Design the shell of a toy record car, at most 400 long; 50,000 a year. Datum: x from the centre plane, y rearward from the rear axle, z up from 17.7 above the floor.

- Wing: fills z 0 to 5 behind y -80.4. Its 2.3 x 7 screws rise at (±10.5, -68) and (±8.5, -26), heads at z 2.8. Its top has 4.8 seats, 0.6 deep, round them.
- Front wheel, 39 across, at y -304, z 1.8. Its carrier's 8 mm towers bear at z 10 at (0, -329.5) and z 16 at (±5.8, -278), same seats and screws, heads 1.5 lower.
- Power unit: 5.3 pegs end at z 22 at (0, -208.6) and (±6.5, -169.6), held by 2.6 screws from inside; underside at z 28.3, y -216 to -151. Its skirt straddles the shell down to z 12.7, where it is 35.9 wide inside.
- Propeller: down to z 38.8 at y -139.

Sideways tugs put up to 335 N on a rear peg.

Everything is screwed in from below or from inside, so the shell is open underneath. That also makes it a straight pull in moulded ABS, which is stiff and takes thread-forming screws.

It is 360 long and 38.4 wide with 1.5 walls, and its sides lean in so that it leaves the mould. Under the power unit it has rounded in to 35.2 at z 12.7, so the skirt clears it by 0.3 a side. The deck peaks at 29.3 near the nose and passes under the power unit and propeller.

Seven bosses, 4.6 across with 1.8 pilots, hang from the deck. The four for the wing end at z 4.4, so they enter its seats by 0.6 and locate it, and 5.4 of each screw is left in plastic. The lower edge steps up to z 5 to let the wing in flush.

The pegs stand in three cups with 1.5 floors, to be tested at 335 N. Cross ribs stiffen the deck ahead of the power unit and behind it. The hollow fin, 24 high, stands behind the propeller for looks.

The model, in build123d:

```python
"""Body."""

import functools
import math
from bisect import bisect
from build123d import *

DRAFT = 0.7  # degrees, on the bosses, pilots, ribs and the cups' outsides
SLOPE = math.tan(math.radians(DRAFT))
WALL = 1.5
UP = (Align.CENTER, Align.CENTER, Align.MIN)
DOWN = (Align.CENTER, Align.CENTER, Align.MAX)
PILOT = 1.8
BOSS_D = 4.6
FLAT_CLEARANCE = 2.8
SPIGOT = 0.6  # a boss enters its seat this far
WHEEL_D = 39
WHEELBASE = 304
AXLE_Z = 1.8  # the axles above the body's lower edge; chassis heights count from that edge
SILL = WHEEL_D / 2 - AXLE_Z
HULL = [(-350.6, 0.7, 2), (-350, 1.3, 5), (-348.5, 2, 9), (-346, 2.8, 12.5), (-342, 4, 16), (-336, 5.7, 19.5),
        (-325, 8.7, 24), (-310, 12, 27.5), (-290, 14.7, 29.2), (-265, 16.8, 29.3), (-240, 18, 28.8), (-216, 18.7, 28),
        (-185, 19.2, 26.8), (-170, 19.2, 26.2), (-150, 19, 25.4), (-120, 18.7, 24.2), (-90, 18.2, 22.7), (-63, 17.8, 20.8),
        (-40, 16.7, 18), (-20, 14.9, 14.7), (-5, 12.2, 11.2), (3, 9.8, 8.8), (7, 7.7, 7.2), (9, 5.4, 5.9)]
ROOM = [(-347, 0.8, 2.4), (-346, 1.2, 7.5), (-344, 1.8, 11.5), (-341, 2.7, 14.5), (-336, 4.1, 17.6),
        *[(y, half - WALL, crown - WALL - 0.1) for y, half, crown in HULL[6:-2]]]
SHOULDER, TUMBLEHOME = 0.18, 0.026  # the side is straight up to this share of the crown, and leans in by this slope
FIN = [(-78, 23), (-68, 24), (-55, 22.7), (-41, 19.4), (-26, 14.4), (-11, 7.8), (0, 2.9), (7, 0)]  # y, height above the crown
FIN_SHARE, FIN_NOSE = 0.54, 16  # its foot's share of the body's width; the length of its round front
PATCHES = [-349, -345, -336, -318, -288, -240, -180, -125, -94, -88, -82, -74, -55, -30, -10, 0, 6]  # y, where one loft ends and the next begins
RIB_T, RIB_DEPTH, BODY_RIBS = 0.9, 8, (-240, -135)
WING_H = 5
WING_EDGE = [(17.9, -80.4), (18.9, -65), (21.5, -53), (30.8, -37.2), (47.4, -23.4), (70, -13.4), (94, -8.5), (112, -7.2), (138.5, -6.4)]
WING_FRONT = WING_EDGE[0][1]
WING_SCREWS = [(side * x, y) for x, y in ((10.5, -68), (8.5, -26)) for side in (-1, 1)]
PAD_D = 7.4
TOWERS = [(0, -25.5, 10), (-5.8, 26, 16), (5.8, 26, 16)]
UNIT_Y, UNIT_Z = -177.6, SILL + 44
FIXINGS, FIXING_D, FIXING_Z = [(0, -31), (-6.5, 8), (6.5, 8)], 5.2, -22  # the power unit's pegs, from its own origin


def eased(rows, y):
    """The row at y, on smooth curves through the given rows that never overshoot them."""
    y = min(max(y, rows[0][0]), rows[-1][0])
    rates = [[(v - u) / (b[0] - a[0]) for u, v in zip(a, b)] for a, b in zip(rows, rows[1:])]
    slopes = [rates[0], *([2 * p * q / (p + q) if p * q > 0 else 0 for p, q in zip(a, b)] for a, b in zip(rates, rates[1:])), rates[-1]]
    k = min(bisect([row[0] for row in rows], y), len(rows) - 1) - 1
    h = rows[k + 1][0] - rows[k][0]
    t = (y - rows[k][0]) / h
    return [(1 - t) ** 2 * ((1 + 2 * t) * a + t * h * p) + t * t * ((3 - 2 * t) * b + (t - 1) * h * q)
            for a, b, p, q in zip(rows[k], rows[k + 1], slopes[k], slopes[k + 1])][1:]


def fin_height(x, y, inset=0.0):
    """How far the tail fin stands above the deck: a bell across, round in front."""
    out = math.hypot(x / (FIN_SHARE * eased(HULL, y)[0]), max(FIN[0][0] - y, 0) / FIN_NOSE) + inset
    return eased(FIN, y)[0] * max(1 - out ** 3, 0) ** 2.5


def deck_height(x, y):
    half, crown = eased(HULL, y)
    return crown * (SHOULDER + (1 - SHOULDER) * math.sqrt(1 - (x / (half - TUMBLEHOME * crown)) ** 2))


@functools.cache
def hull(inside=False):
    """The body's outside, or the room in it; both reach a little below the sill."""
    rows, below, fin_inset = (ROOM, 0.3, 0.12) if inside else (HULL, 0.15, 0)
    shares = [0.98, 0.92, 0.83, 0.73, 0.63, *(FIN_SHARE * k / 8 for k in range(8, -1, -1))]
    side = [(1, -below), (1, (SHOULDER - below) / 2), (1, SHOULDER), *((u, SHOULDER + (1 - SHOULDER) * math.sqrt(1 - u * u)) for u in shares)]
    arch = side + [(-u, v) for u, v in side[-2::-1]]
    run = [0]
    for (u0, v0), (u1, v1) in zip(arch, arch[1:]):
        run.append(run[-1] + math.hypot(u1 - u0, 1.4 * (v1 - v0)))

    def section(y):
        half, crown = eased(rows, y)
        points = [Vector(x := u * (half - TUMBLEHOME * v * crown), y, v * crown + fin_height(x, y, fin_inset)) for u, v in arch]
        return Wire([Edge.make_spline(points, parameters=run), Edge.make_line(points[-1], points[0])])

    first, last = rows[0][0], rows[-1][0]
    ends = [first, *(y for y in PATCHES if first + 1 < y < last - 1), last]
    faces = [Face(section(first)), Face(section(last))]
    for a, b in zip(ends, ends[1:]):
        patch = Solid.make_loft([section(a + (b - a) * k / 4) for k in range(5)])
        faces += patch.faces().sort_by(Axis.Y)[1:-1]
    return Solid(Shell(faces))


def peg(d, height):
    """A drafted round, d across on z = 0, that narrows toward the given height above or below."""
    ends = (d / 2, d / 2 - SLOPE * abs(height))
    return Solid.make_cone(*ends, abs(height), Plane((0, 0, 0), z_dir=(0, 0, height)))


def turned(*profile):
    """A solid of revolution about z, from corners (r, z)."""
    with BuildPart() as solid:
        with BuildSketch(Plane.XZ):
            Polygon(*profile, align=None)
        revolve(axis=Axis.Z)
    return solid.part


def pilot(d, depth):
    """A drafted hole with a lead-in for a thread-forming screw, from z = 0 up or down to depth."""
    mouth = d / 2 + 0.04
    return turned((0, 0), (mouth + 0.3, 0), (mouth, math.copysign(0.3, depth)), (mouth - SLOPE * abs(depth), depth), (0, depth))


def wedge(plane, left, right, base, top, length=400):
    """A long prism square to the plane, from left to right at its base, that narrows by the draft toward top."""
    lean = SLOPE * abs(top - base)
    corners = [(left, base), (right, base), (right - lean, top), (left + lean, top)]
    outline = Wire.make_polygon([plane.from_local_coords((u, v, -length / 2)) for u, v in corners])
    return Solid.extrude(Face(outline), plane.z_dir * length)


BODY_BOSSES = [(x, y - WHEELBASE, z) for x, y, z in TOWERS] + [(x, y, WING_H - SPIGOT) for x, y in WING_SCREWS]
BODY_SEATS = [(x, y + UNIT_Y, FIXING_Z + UNIT_Z - SILL) for x, y in FIXINGS]


def under_body():
    """All below the sill, which steps up behind for the wing, except round the bosses that enter the wing's seats."""
    with BuildPart() as under:
        with BuildSketch(Plane.YZ):
            Polygon((-400, -40), (60, -40), (60, WING_H), (WING_FRONT, WING_H), (WING_FRONT - 0.25, 0), (-400, 0), align=None)
        extrude(amount=60, both=True)
        with Locations(*[(x, y, WING_H) for x, y in WING_SCREWS]):
            Cylinder(PAD_D / 2, 2 * SPIGOT, align=DOWN, mode=Mode.SUBTRACT)
    return under.part


def body_hollow():
    """The room in the body, less its bosses, seats and ribs"""
    with BuildPart() as hollow:
        add(hull(inside=True))
        for x, y, z in BODY_BOSSES:
            with Locations((x, y, z + 40)):
                add(peg(BOSS_D + 80 * SLOPE, -40), mode=Mode.SUBTRACT)
        for x, y, z in BODY_SEATS:
            with Locations((x, y, z - WALL + 12)):
                add(peg(FIXING_D + 2 * WALL + 0.4, -12), mode=Mode.SUBTRACT)
        for y in BODY_RIBS:
            crown = eased(HULL, y)[1]
            add(wedge(Plane.YZ, y - RIB_T / 2 - 0.1, y + RIB_T / 2 + 0.1, crown, crown - RIB_DEPTH), mode=Mode.SUBTRACT)
        for x, y, z in BODY_BOSSES:
            with Locations((x, y, z)):
                add(pilot(PILOT, deck_height(abs(x) + PILOT / 2, y) - WALL - 0.5 - z))
    return hollow.part


def body_outside():
    with BuildPart() as outside:
        add(hull())
        for seat in BODY_SEATS:  # the power unit's three pegs stand in these
            with Locations(seat):
                Cone(FIXING_D / 2 + 0.1, FIXING_D / 2 + 0.3, 12, align=UP, mode=Mode.SUBTRACT)
                Cylinder(FLAT_CLEARANCE / 2, WALL, align=DOWN, mode=Mode.SUBTRACT)
    return outside.part


with BuildPart() as body:
    add(body_outside())
    add(under_body(), mode=Mode.SUBTRACT)
    add(body_hollow(), mode=Mode.SUBTRACT)

result = body.part
```
